Each side of a control cabinet is closed by a removable panel that keeps out dust and splashing water (IP54 is the aim). Datum: the middle of the frame's side plane; y along the depth, z up.

- M6 threads at y ±222.5, z 0, ±450 and ±900, up to 1.4 out of place. Each has a spacer 4 thick, on which the panel seats.
- A soft foam strip, 12 wide and 6 thick, is stuck to the panel along a rectangle of 479 × 1884. It presses back with 12 kPa.
- The screws stand inside the strip, under sealing washers of 17.
- Floor and roof edges lie at z ±960. The panel should reach past them. Their corners are cut off from y ±255.5 on the side plane to y ±294.5, 39 behind it.
- The open door's edge comes to y −273.
- Nylon spacers, rubber washers and paint insulate the panel from the frame, and the cabinet holds 380 V. So an earth strap joins the two; its lug needs an M6 × 14 stud inside the panel, at y 0, z −765.
- A dented panel must be exchangeable.
- 600 a year.

Ten screws have to press 4.7 m of foam evenly, so the panel needs stiff edges. It is a tray of DC01, 1.52 thick, laser cut and folded on four sides, with its corners welded and ground, then powder coated. The foam pushes with 12 kPa × 12 mm × 4.7 m = 680 N, or 68 N per screw.

- **Size:** 540 × 1930. The top and bottom flanges pass 3.5 outside the roof's and floor's edges, so splash meets a flange before the foam. The front edge, at y −270, clears the open door by 3.
- **Flanges 14 deep:** they pass the cut corners of floor and roof by 3. At 18 deep only 0.4 would be left, less than a welded frame can wander.
- **Holes of 9:** M6 screws have 1.5 each way before paint, enough for threads 1.4 out of place. Washers of 17 still cover the holes all round.
- **No sealing rim of its own:** the skin seats on the 4 mm spacers, which set the foam's squeeze at about a third.
- **Earth stud:** a bought weld stud with a wide flange, which the program leaves out. It is welded on before coating, and its flange is kept bare for the strap's lug. A spare panel needs it too, and must not go into service without its strap.

CAD program (OpenSCAD, mm):

```openscad
// Side panel. x runs along the cabinet's depth, y is up and z points outward.
// The origin is the middle of the panel's outer face, 5.52 outside the frame's side plane.

$fn = 96;

HEIGHT = 2150;
DEPTH = 600;
SKIN_T = 1.52;
CORNER_GAP = 0.2;
PANEL_R = 2.5;  // inside radius of the bends, air bent on a die of 16
SIDES = [-1, 1];
eps = 0.01;

function row(count, pitch, middle = 0) =
    [for (k = [0 : count - 1]) middle + (k - (count - 1) / 2) * pitch];

DOOR_FOOT = 220;
DOOR_H = HEIGHT - DOOR_FOOT;
SIDE_W = 540;
SIDE_DEEP = 14;  // its flanges pass the cut corners of base and roof by 3
PANEL_GAP = 4;
PANEL_HOLE = 9;
PANEL_SCREW_Z = row(5, 450);
FRAME_Y = DEPTH / 2 - SKIN_T - PANEL_GAP;
RECESS_D = 44;
RECESS_Y = FRAME_Y - RECESS_D;
PANEL_SCREW_IN = 28;

// A rectangle down from y = 0, with its two upper corners rounded.
module round_top(width, depth, radius) {
    hull() {
        for (i = SIDES)
            translate([i * (width / 2 - radius), -radius])
                circle(radius);
        translate([-width / 2, -depth])
            square([width, depth - radius]);
    }
}

// Section of a sheet folded down at both sides; the radius is the inside one.
module u_section(width, depth, t, radius) {
    difference() {
        round_top(width, depth, radius + t);
        translate([0, -t])
            round_top(width - 2 * t, depth - t + eps, radius);
    }
}

// A panel with four flanges down from z = 0; in steel its corners are welded and ground.
module tray(length, width, depth, t) {
    bend = PANEL_R + t;
    notch = bend + t / 2;
    for (side = [[0, length, width], [90, width, length]]) {
        across = side[1];
        along = side[2];
        rotate([90, 0, side[0]]) {
            linear_extrude(along - 2 * bend, center = true)
                u_section(across, depth, t, PANEL_R);
            linear_extrude(along - 2 * (t + CORNER_GAP), center = true)
                for (u = row(2, across - t))
                    translate([u, -(depth + notch) / 2])
                        square([t, depth - notch], center = true);
        }
    }
}

module side_panel() {
    difference() {
        tray(SIDE_W, DOOR_H, SIDE_DEEP, SKIN_T);
        for (i = SIDES, z = PANEL_SCREW_Z)
            translate([i * (RECESS_Y - PANEL_SCREW_IN), z, -SKIN_T - eps])
                cylinder(d = PANEL_HOLE, h = SKIN_T + 2 * eps);
    }
}

side_panel();
```
